The diesel under our boat's first hatch breathes through a hole in the lid, and this part keeps the sea out of it. It stands on deck in sun and spray, on a boat that runs forward at up to 31 knots.

The lid is flat, 5 mm thick, with a round hole of 150 mm; its centre is the datum. Eight M4 screws come up through the lid on a 193 mm circle, the first 22.5° from the athwartships axis, and their nuts must be reachable from above. A drain pot below shares the screws.

Engine and ventilation together draw about 0.18 m³/s. Ten a year.

Spray comes from ahead, so I bend the air path into an elbow whose mouth faces aft and 4° down. The mouth is an oval, 154 × 136 mm inside: 16,400 mm², through which 0.18 m³/s runs at 11 m/s. The 150 mm foot is slightly larger, so the mouth sets the loss.

Ten a year don't pay for a mould. The cowl is printed in ASA, which stands sunlight, upright on its flange and with support under the overhang. Walls are 5 mm, but they thin to about 1.5 mm in the crook under the mouth, where the elbow's sections fan out. That still holds: a push of 500 N at the crown, 165 mm higher, bends the elbow there with 83 N m, and even a tube of 170 mm that was 1.5 mm thin all round would bear only 2.4 MPa, against some 20 MPa for printed ASA across its layers. A rim, 4 mm proud and 6 deep, stiffens the mouth.

The flange is 208 mm across and 6 thick, with eight 4.5 mm holes. The body starts at 176 mm, which leaves room on the flange for the M4 nuts. The top ends in a flat crown.

CAD program (CadQuery, mm):

```python
"""Cowl."""

import cadquery as cq

COWL_D = 176
COWL_FLANGE = 208
COWL_PCD = 193
COWL_SCREWS = 8
COWL_BORE = 150
COWL_FLANGE_T = 6
COWL_MOUTH, COWL_RIM = (164, 146), (4, 6)


def cowl_body(wall):
    """The elbow, from its round foot to the mouth that faces aft: y, z, tilt, width, depth of each section."""
    rows = [(0, 0, 0, COWL_D, COWL_D), (0, 28, 4, COWL_D - 2, COWL_D - 2), (-6, 64, 20, 174, 178), (-26, 102, 44, 172, 182), (-60, 128, 70, 168, 166), (-106, 136, 94, *COWL_MOUTH)]
    places = [cq.Location((0, y, z), (tilt, 0, 0)) for y, z, tilt, _, _ in rows]
    wires = [
        cq.Wire.assembleEdges([cq.Edge.makeEllipse(w / 2 - wall, d / 2 - wall)]).moved(place)
        for place, (_, _, _, w, d) in zip(places, rows)
    ]
    return cq.Workplane(obj=cq.Solid.makeLoft(wires)), cq.Plane(places[-1])


(outside, mouth), (inside, _) = cowl_body(0), cowl_body(5)

# the flat crown
crown = (
    cq.Workplane("XY", origin=(0, -72, 185))
    .box(100, 86, 30, centered=(True, True, False))
    .edges("|Z")
    .fillet(14)
)

mouth_end = cq.Workplane(mouth).workplane(offset=-2)
rim = mouth_end.ellipse(*[v / 2 + COWL_RIM[0] for v in COWL_MOUTH]).extrude(-COWL_RIM[1])
beyond_mouth = mouth_end.rect(400, 400).extrude(50)
below_foot = cq.Workplane("XY", origin=(0, 0, 2)).rect(400, 400).extrude(-50)

flange = (
    cq.Workplane("XY")
    .circle(COWL_FLANGE / 2)
    .extrude(COWL_FLANGE_T)
    .faces(">Z")
    .edges()
    .fillet(2)
    .faces(">Z")
    .workplane()
    .hole(COWL_BORE)
    .polarArray(COWL_PCD / 2, 180 / COWL_SCREWS, 360, COWL_SCREWS)
    .hole(4.5)
)

result = (
    outside.union(crown)
    .union(rim)
    .cut(beyond_mouth)
    .cut(inside)
    .cut(below_foot)
    .union(flange)
)
```
